An inspection hatch in a robot's base covers the electronics, and needs a seal against grinding dust and splashed oil.

The hatch is a flat steel plate 182 × 204 mm, 3 mm thick, with 6 mm corners. Measured from the middle of its front edge, x rearward, four M5 screws hold it at (114, −93), (168, −93), (20, 93) and (168, 93); other places are barred by a gearbox that swings over. The machined seat beneath is as large as the hatch, round an opening of about 143 × 165 mm with the same centre.

Nothing but your part sets the gap, and the screws should close it to 1.25 mm. Service staff open the hatch now and then, and the seal should survive that. Plan for 1,000 pieces a year.

Splashed oil points to NBR. The seal is flat, so it is cut from sheet on a steel-rule die, in one piece, with no joints at the corners.

Solid sheet of 1.5 mm closed to 1.25 mm would be squeezed by 17%. That would take up small waves in the plate, but solid NBR is too stiff for this hatch. At 60 Shore A (E about 3.5 N/mm²) it pushes back with at least 0.17 × 3.5 = 0.6 N/mm², or some 10 N per mm of an 18 mm strip. Between the rear screws, 186 mm apart, that would bow the hatch by about 3.7 mm, even if half of the plate stiffens that edge. So solid sheet would be squeezed only near the screws and would not seal all round.

The gasket is therefore cut from soft closed-cell NBR sponge, 2 mm thick, that gives way by 25% at no more than 0.035 N/mm². Such sheet can be some 0.4 mm thinner or thicker than ordered, so at 1.5 mm it could lose its whole squeeze of 0.25 mm. At 2 mm it is squeezed by 0.75 mm, or 38%, and pushes back with about 0.07 N/mm²; the same edge then bows by about 0.45 mm, less than the squeeze. Even a sheet of 1.6 mm is squeezed by 0.35 mm, against a bow of about 0.2 mm. Sponge cannot stop the screws, so each has a steel ring round it, 10 mm outside, 5.5 mm bore and 1.25 mm thick. The four rings come with the gasket and lie in its screw holes.

The frame has the hatch's outline and is 18 mm wide all round, which nearly fills the seat. The screw holes, Ø10 for the rings, lie in the middle of the side strips and leave 4 mm of rubber on each side. That still closes the path for oil, but soft sponge tears more easily than solid sheet. Whether it survives the lifting of the hatch has to be tested.

One front corner is more than 110 mm from the nearest screw. Pressure there depends on the hatch's stiffness, and sealing at that corner has to be tested.

The model, in FreeCAD, shows the gasket before it is squeezed, without its rings:

```python
"""Hatch gasket. x runs rearward from the axis about which the robot turns on its base, so the hatch's front edge lies at x = 180; z = 0 is the seat."""

import FreeCAD as App
import Part
from FreeCAD import Vector

HATCH_FRONT = 180
HATCH_REAR = 362
HATCH_HALF = 102
HATCH_RIM = 18
HATCH_BOLTS = [(x, side * (HATCH_HALF - HATCH_RIM / 2)) for side, front in ((-1, 294), (1, 200)) for x in (front, HATCH_REAR - 14)]  # clear of the waist gearbox
GASKET = 2  # soft closed-cell NBR sponge, as cut
RING_OUTSIDE = 10  # a steel ring round each screw, 1.25 thick, sets the gap


def oblong(x0, x1, y0, y1, r, height):
    """A block on z = 0 with its upright edges rounded."""
    block = Part.makeBox(x1 - x0, y1 - y0, height, Vector(x0, y0, 0))
    return block.makeFillet(r, [e for e in block.Edges if e.BoundBox.ZLength > height / 2])


def hatch_outline(inset=0):
    return oblong(HATCH_FRONT + inset, HATCH_REAR - inset, inset - HATCH_HALF, HATCH_HALF - inset, 6, GASKET)


def gasket_blank():
    holes = [Part.makeCylinder(RING_OUTSIDE / 2, GASKET, Vector(x, y, 0)) for x, y in HATCH_BOLTS]
    return hatch_outline().cut(holes)


gasket = gasket_blank().cut(hatch_outline(HATCH_RIM))

result = gasket
Part.show(result)
```
